A sprung arm presses an idler wheel against a mulcher's blade belt, and this part is the arm's pivot. It turns on a fixed upright post with a 25 mm journal, 63.3 mm long between its shoulder and a retaining washer. Two flanged dry bushes, 28 mm outside, with 15 mm in the bore and a 1.5 mm flange, go in from the ends. The arm is a 12 mm steel plate with an eye 60 mm across, starting 8 mm above the part's lower end. The wheel pushes with 1.1 kN, 53 mm above that end, and the spring pulls with 720 N, 14 mm above it. The arm swings 6.5 degrees either way in dust. Yearly need: 120.

The belt pulls high on the arm and the spring low, so the pivot must resist tilting; that is why it uses the post's whole length. 63.3 mm less two flanges of 1.5 mm and 0.3 mm of play leaves 60 mm. The bushes' middles are then 45 mm apart. The upper one takes about 1.1 kN on 25 x 15 mm, or 3 MPa, which is easy for a dry bush that barely moves.

I turn it from S355 bar, which welds well to the arm. At 40 mm outside there are 6 mm of wall round the bushes and 10 mm of the arm's eye left round the hub. The bore gets its final 28 mm only after welding, as the seam would pull a finished bore out of round. A 0.5 mm chamfer at either end leads the bushes in.

The model, in CadQuery:

```python
"""Jockey hub."""

import cadquery as cq

LEAD_IN = 0.5  # chamfer on bores, spigots and shaft ends
JOCKEY_HUB_D = 40
JOCKEY_HUB_L = 60
JOCKEY_BUSH = (25.05, 28, 16.5, 35, 1.5)

bore = JOCKEY_BUSH[1]

hub = (
    cq.Workplane("XY")
    .circle(JOCKEY_HUB_D / 2)
    .circle(bore / 2)
    .extrude(JOCKEY_HUB_L)
    .faces("|Z")
    .edges()
    .chamfer(LEAD_IN)
)

result = hub
```
